This part holds one drive wheel's fixed axle and slides up and down with it, 10 mm each way; we need 400 a year. Measured from the axle's centre, two vertical 12 mm posts stand 45 mm to front and rear, each with two sealed linear ball bushes 21 mm outside, 30 mm long and rated 410 N, which are bonded into this part. The steel axle is 16 mm round with flats 13 mm apart and 40.2 mm long, lying level and centred on the posts, and a keeper bar 54 mm long presses on it with two M6 screws 36 mm apart. Springs 32 mm across sit round the posts 37 mm above the axle, and rubber stops wait 39 mm below it. The tyre, 160 mm across, is 50 mm outboard and brings up to 310 N upward and 12 N m of motor torque. There is room for 21 mm outboard, 26 mm inboard and 88 mm to front and rear, in spray from wet floors.

The bushes decide the height. Over 66 mm, two fit in each bore with their middles 36 mm apart. The wheel load gives 310 x 50 / 36 / 2 = 215 N a bush. The torque is a push of 150 N at the tread, 102 mm below the upper bushes, and gives the lower ones 150 x 102 / 36 / 2 = 213 N at right angles. Acting 50 mm outboard, the push also twists the carrier between its posts, which adds 150 x 50 / 90 / 2 = 42 N to the 215 N. Together that is about 330 N against 410 N.

I mill it from a 40 x 124 x 66 mm block of 6061-T6 in two set-ups. A casting would still need the same bores and groove machined, which isn't worth a pattern for 400. The 21 mm bores go right through, with 0.5 mm lead-ins and 6.5 mm of metal to the ends.

The axle lies in a groove 16.2 mm wide whose floor meets the lower flat. The keeper's seat is 0.3 mm below the upper flat, so the screws clamp the axle before the bar touches the block. Their threads are 14 mm deep.

The part in FreeCAD (millimetres):

```python
"""Carrier. Slides on two posts; the axle lies by its flats in the groove across it."""

import FreeCAD as App
import Part
from FreeCAD import Vector

LEAD_IN = 0.5
AXLE_D = 16
AXLE_FLATS = 13
CARRIER_W = 40
CARRIER_L = 124
CARRIER_LOW = -29
CARRIER_HIGH = 37
CAP_L = 54
CAP_SCREW_Y = 18
CAP_GAP = 0.3
CAP_THREAD = 14
POST_Y = 45
BUSH_D = 21


def block(length, height, z):
    """A box as wide as the carrier, centred in x and y, standing on z."""
    return Part.makeBox(CARRIER_W, length, height, Vector(-CARRIER_W / 2, -length / 2, z))


seat = AXLE_FLATS / 2 - CAP_GAP
carrier = block(CARRIER_L, CARRIER_HIGH - CARRIER_LOW, CARRIER_LOW)
carrier = carrier.cut(block(CAP_L + 2, CARRIER_HIGH, seat))
carrier = carrier.cut(block(AXLE_D + 0.2, AXLE_FLATS, -AXLE_FLATS / 2))

bush_r = BUSH_D / 2
for y in (-POST_Y, POST_Y):
    carrier = carrier.cut(Part.makeCylinder(bush_r, CARRIER_HIGH - CARRIER_LOW, Vector(0, y, CARRIER_LOW)))
    carrier = carrier.cut(Part.makeCone(bush_r + LEAD_IN, bush_r, LEAD_IN, Vector(0, y, CARRIER_LOW)))
    carrier = carrier.cut(Part.makeCone(bush_r, bush_r + LEAD_IN, LEAD_IN, Vector(0, y, CARRIER_HIGH - LEAD_IN)))

for y in (-CAP_SCREW_Y, CAP_SCREW_Y):
    carrier = carrier.cut(Part.makeCylinder(3, CAP_THREAD, Vector(0, y, seat - CAP_THREAD)))

result = carrier.removeSplitter()
Part.show(result)
```
